A vacuum gripper lifts layers of cartons. Its shallow box, 1,200 × 800 outside, is closed from below by a screwed plate that comes off for cleaning. The joint between the two must be airtight.

- The box is pumped to 0.3 bar below atmosphere and vented at every pick.
- The seat is a flat rim. It runs from 3 to 24 mm inside the outer edge, all round.
- A lip on the outermost 3 mm sets the gap between rim and plate at 1.6.
- M5 screws pass through the joint 14 mm inside the edge. From the middle of each side they stand at ±108, ±324 and ±540 on the long sides, and at ±100 and ±300 on the short ones.
- It must survive repeated opening, in dusty halls at up to 40 °C.

The lip fixes the gap at the screws, so thickness decides the seal there. Soft closed-cell EPDM foam of 3 mm is squeezed to 1.6, or 47%, however hard the screws are tightened.

Between the screws the plate's stiffness decides, and there a solid sheet of 2 mm would fail. Squeezed by 20%, solid rubber pushes back with at least 0.7 MPa, or 13 N on each millimetre of the band. The plate is 5 mm aluminium. Reckoned as a strip 40 wide, it would bow by 2.6 mm under that load between screws 216 apart, and the whole squeeze would be only 0.4. Midway the joint would be hardly pressed and could leak. The foam is therefore of a grade that pushes back with no more than 0.1 MPa when squeezed to 1.6. That bows the plate by less than 0.4, so the gap is nowhere over 2.0 and the foam stays squeezed by a third or more all round. That is enough for 0.3 bar, which also draws the plate on to the foam.

The grade must also get back at least three quarters of its squeeze when the plate comes off. The frame is then still 2.65 thick, and fills the gap again when the plate is put back.

The frame is laser-cut in one piece, because joints at the corners would be the first places to leak. It measures 1,190 × 790 outside and 1,152 × 752 inside, a band 19 wide. Outside, 2 mm stay free before the lip, and inside the band ends flush with the rim. The foam takes up most of the squeeze in its own cells, and the free 2 mm leave room for the little that it spreads.

Twenty holes of 6 mm let the M5 screws pass without dragging the foam along as they turn.

The part in CadQuery (millimetres):

```python
"""Box gasket."""

import cadquery as cq


def grid(xs, ys):
    return [(x, y) for x in xs for y in ys]


def both(half):
    return -half, half


BOX = (1200, 800)
GASKET_T = 3  # soft closed-cell EPDM foam, before the plate squeezes it to 1.6
RIM_INSET = 14
LONG_RIM, SHORT_RIM = (-540, -324, -108, 108, 324, 540), (-300, -100, 100, 300)
RIM_SPOTS = grid(LONG_RIM, both(BOX[1] / 2 - RIM_INSET)) + grid(both(BOX[0] / 2 - RIM_INSET), SHORT_RIM)


def plate(size, r, t):
    """A flat piece with rounded corners."""
    return cq.Workplane("XY").rect(*size).extrude(t).edges("|Z").fillet(r)


gasket = (
    plate((BOX[0] - 10, BOX[1] - 10), 3, GASKET_T)
    .cut(plate((BOX[0] - 48, BOX[1] - 48), 5, GASKET_T))
    .cut(cq.Workplane("XY").pushPoints(RIM_SPOTS).circle(6 / 2).extrude(GASKET_T))
)

result = gasket
```
